A spring balancer relieves a robot's shoulder motor. This part carries the springs' pull from the piston inside the can to a joint eye outside.

Requirements:
- It slides in a bronze and PTFE bush, bore 50 mm, length 40 mm, where dust can reach it.
- A fixed guide 20 mm across stands inside it, up to 244 mm deep from the piston's shoulder.
- Piston: stem 44 mm long from its shoulder, with M30 x 2 over the last 32 mm and a plain neck before that. It must not unscrew.
- Eye: M30 x 2 shank, 66 mm long, with a lock nut. Its centre lies 621 mm from the piston's shoulder, and the length must be adjustable.
- Pull: up to 22.5 kN.
- Output: 1,500 a year.

The guide inside calls for a tube, and both neighbours have M30 threads. Drawn C45 tube, 50.8 mm outside with a 25.4 mm bore, suits both: it clears the guide by 2.7 mm all round and leaves metal to tap M30 x 2.

It is sawn to 556 mm, so the eye's shank enters by 45 mm, or 1.5 diameters, and can still be adjusted. Two flats, 46 mm apart, hold the rod against a spanner while the lock nut is tightened.

At the flats, over the thread, 1,200 mm² remain: 22,500 / 1,200 = 19 MPa.

The piston's end is opened to 31 mm over the first 15 mm, to take the stem's plain neck. An M6 set screw through the wall bears on that neck and keeps the piston from unscrewing without harming its thread.

From 50.8 mm, the outside is ground centreless and hard chromed to 49.96 mm, for a smooth surface that resists dust in the bush.

The eye's end enters the bush first, with 0.04 mm of play, and a square edge would cut the PTFE. So that end has a chamfer 3 mm long at 20 degrees, which narrows it to 47.8 mm. The edges of the flats follow it through the bush, and are deburred to a radius of 0.3 mm; the model shows them square. Both are done before the chroming, as chrome builds up on sharp edges.

The model, in build123d:

```python
"""Balancer rod."""

from typing import NamedTuple
from build123d import *

X, Y, Z = Vector(1, 0, 0), Vector(0, 1, 0), Vector(0, 0, 1)
FLIP = Rot(180, 0, 0)
CUT = Mode.SUBTRACT
STOCK = 3  # a facing cut reaches 2 mm more than this above its face
FACING_CORNER = 9.5
LEAD = 0.8  # lead-in of seats and spigots
PLAY = 0.04
PITCH = {4: 0.7, 5: 0.8, 6: 1, 8: 1.25, 10: 1.5, 12: 1.75, 16: 2, 20: 2.5, 30: 2}
TAP_DRILL = {4: 3.3, 5: 4.2, 6: 5, 8: 6.8, 10: 8.5, 12: 10.2, 16: 14, 20: 17.5, 30: 28}


def at(x, y, z, way=Z, across=None):
    """A place whose z points along way, and whose x lies across."""
    return Plane((x, y, z), across or (Y if abs(way.X) > 0.99 else X), way).location


class Holes(NamedTuple):
    """Like holes that run down from a face: drilled, tapped, reamed, or flat (a counterbore or spot face)."""
    place: Location
    spots: list
    d: float
    depth: float
    kind: str = "drilled"
    blind: bool = False


class Seat(NamedTuple):
    """A machined bore that runs down from a face."""
    place: Location
    d: float
    depth: float
    lead: float = LEAD


class Facing(NamedTuple):
    """A machined face: a diameter, or a length and a width; a spigot may stand in its middle."""
    place: Location
    size: object
    spigot: float = 0
    height: float = STOCK + 2


ROD_D = 50
ROD_BORE = 25.4
ROD_LENGTH = 556
ROD_END_GRIP = 45
PISTON_STEM = 44
ROD_FLATS = 46
ROD_LEAD, ROD_LEAD_DEPTH = 3, 1.09  # a chamfer at 20 degrees, so that the eye's end doesn't cut the bush's lining
SET_SCREW = (6, 8)


def rim(angle, radius, z):
    """A place on a round face that looks outward."""
    return Rot(Z=angle) * at(radius, 0, z, X)


def outline(points):
    """A face through corners (x, y) or (x, y, fillet radius)."""
    with BuildSketch(mode=Mode.PRIVATE) as sketch:
        turn = sum(a[0] * b[1] - b[0] * a[1] for a, b in zip(points, [*points[1:], points[0]]))
        Polygon(*[p[:2] for p in (points if turn > 0 else points[::-1])], align=None)
        for x, y, radius in (p for p in points if len(p) == 3):
            fillet(sketch.vertices().sort_by_distance((x, y, 0))[0], radius)
    return sketch.face()


def oblong(x0, x1, y0, y1, radius=0):
    return [(x, y, radius) if radius else (x, y) for x, y in ((x0, y0), (x1, y0), (x1, y1), (x0, y1))]


def centred(length, width, radius=0):
    return oblong(-length / 2, length / 2, -width / 2, width / 2, radius)


def pad(points, place, start, end, edge=0, taper=0, mode=Mode.ADD):
    """Extrudes an outline along the z of a place, or of several; edge rounds both rims, or each by its own radius."""
    with BuildPart(mode=Mode.PRIVATE) as feature:
        extrude(outline(points), end - start, taper=taper)
        for rim, radius in zip((0, -1), edge if isinstance(edge, tuple) else (edge, edge)):
            if radius:
                fillet(feature.edges().group_by(Axis.Z)[rim], radius)
    add([one * Pos(Z=start) * feature.solid() for one in (place if isinstance(place, list) else [place])], mode=mode)


def turned(points, place=Location(), mode=Mode.ADD, arc=360):
    """Revolves a profile of (radius, z) about the z of place."""
    revolve(place * Plane.XZ.location * outline(points), Axis.Z.located(place), arc, mode=mode)


def boss(place, d, start, end, spots=((0, 0),), mode=Mode.ADD):
    with Locations(*[place * Pos(x, y, (start + end) / 2) for x, y in spots]):
        Cylinder(d / 2, end - start, mode=mode)


def cutters(cut):
    """The solids that a machined feature takes away."""
    with BuildPart(mode=Mode.PRIVATE) as tool:
        if isinstance(cut, Facing) and isinstance(cut.size, tuple):
            pad(centred(*cut.size, FACING_CORNER), Location(), 0, cut.height)
        elif isinstance(cut, Facing):
            turned(oblong(cut.spigot / 2, cut.size / 2, 0, cut.height))
        elif isinstance(cut, Seat) and cut.lead:
            turned([(0, 0), (0, -cut.depth), (cut.d / 2, -cut.depth), (cut.d / 2, -cut.lead), (cut.d / 2 + cut.lead, 0)])
        elif isinstance(cut, Holes) and cut.blind:
            core, deep = pilot_hole(cut)
            turned([(0, 0), (0, -deep - 0.3 * core), (core / 2, -deep), (core / 2, -cut.depth), (cut.d / 2, -cut.depth), (cut.d / 2, 0)])
        else:
            boss(Location(), cut.d, -cut.depth, 0)
    return [cut.place * Pos(x, y) * tool.solid() for x, y in (cut.spots if isinstance(cut, Holes) else [(0, 0)])]


def pilot_hole(holes):
    """Diameter and depth of the drill ahead of a tap or reamer."""
    if holes.kind in ("drilled", "flat"):
        return holes.d, holes.depth
    if holes.kind == "tapped":
        return TAP_DRILL[holes.d], holes.depth + 2 * PITCH[holes.d] * holes.blind
    under, deeper = (0.17, 1.5) if holes.d < 13 else (0.5, 0.5)
    return round(holes.d - under, 1), holes.depth + deeper * holes.blind


def machine(cuts, place=Location()):
    """Faces, then seats, then holes."""
    for kind in (Facing, Seat, Holes):
        if tools := [place * tool for cut in cuts if isinstance(cut, kind) for tool in cutters(cut)]:
            add(tools, mode=CUT)


ROD_LOCK = Holes(rim(90, ROD_D / 2, 7), [(0, 0)], SET_SCREW[0], 11, "tapped")  # its set screw bears on the plain neck of the piston's stem
ROD_CUTS = [Holes(FLIP, [(0, 0)], 31, 15, "drilled", True), ROD_LOCK,
            *[Holes(end, [(0, 0)], 30, depth, "tapped", True) for end, depth in ((FLIP, PISTON_STEM + 6), (Pos(Z=ROD_LENGTH), ROD_END_GRIP + 6))]]  # M30 x 2
SPANNER_FLATS = [Facing(at(0, side * ROD_FLATS / 2, ROD_LENGTH - 20, Y * side, Z), (22, 50)) for side in (1, -1)]  # drawn square; their edges are deburred before chroming

with BuildPart() as rod:
    radius = (ROD_D - PLAY) / 2
    turned([(0, 0), (radius, 0), (radius, ROD_LENGTH - ROD_LEAD), (radius - ROD_LEAD_DEPTH, ROD_LENGTH), (0, ROD_LENGTH)])
    boss(Location(), ROD_BORE, 0, ROD_LENGTH, mode=CUT)
    machine([*ROD_CUTS, *SPANNER_FLATS])

result = rod.part
```
